A plastic tower stands on the floor of a mower's front body and encloses the drive that sets the cutting height. The joint at its foot has to keep out damp and grass dust.

- Tower outline, symmetrical, in mm from the middle of its rear edge: corners at (±22, 0), (±44, 18) and (±44, 132), rounded to 14, 16 and 14.
- The tower's flat foot reaches from 2.5 mm inside this outline to 3.5 mm outside it.
- Screw bosses beside the foot hold it 2 mm above the floor. They begin at x ±48.5.
- Both faces are mouldings and may be slightly uneven.
- The joint is opened only for repair.
- 3,000 a year.

Two moulded faces held 2 mm apart suit a soft seal that needs little force. Closed-cell foam does that without soaking up water, and a flat ring is quickly cut from sheet with a steel-rule die.

The ring is 3 mm thick, so the bosses squeeze it by a third, enough to follow uneven faces. Its outer edge matches the foot's, 3.5 mm outside the tower's outline, and leaves 1 mm to the screw bosses. Its inner edge lies 2 mm inside the outline, 0.5 mm short of the foot's inner edge. That makes a band 5.5 mm wide all round, without holes, as the screws pass outside it.

The part in OpenSCAD (millimetres):

```openscad
// Drum gasket. The origin lies 106 mm behind the middle of the tower's rear edge, and y points forward.

$fn = 96;

// The corners of a symmetric outline, from those of its right half.
function both(half) = concat(
    half,
    [for (i = [len(half) - 1 : -1 : 0]) [-half[i][0], half[i][1], half[i][2]]]
);

foam_t = 3;
drum_plan = both([[22, 106, 14], [44, 124, 16], [44, 238, 14]]);  // x, y, radius

outer = -3.5;
inner = 2;

function xy(c) = [c[0], c[1]];
function unit(v) = v / norm(v);

// The points of a closed line through the corners of a convex, counterclockwise plan,
// each rounded to its radius, moved in by inset.
function outline(corners, inset = 0) = [
    for (k = [0 : len(corners) - 1])
        let (
            n = len(corners),
            p = xy(corners[k]),
            r = corners[k][2],
            a = unit(p - xy(corners[(k + n - 1) % n])),
            b = unit(xy(corners[(k + 1) % n]) - p),
            turn = atan2(cross(a, b), a * b),
            centre = p + [-a[1] - b[1], a[0] + b[0]] * r / (1 + a * b),
            start = atan2(-a[0], a[1]),
            steps = ceil($fn * turn / 360)
        )
        for (i = [0 : steps])
            let (angle = start + turn * i / steps)
            centre + (r - inset) * [cos(angle), sin(angle)]
];

linear_extrude(foam_t)
    difference() {
        polygon(outline(drum_plan, outer));
        polygon(outline(drum_plan, inner));
    }
```
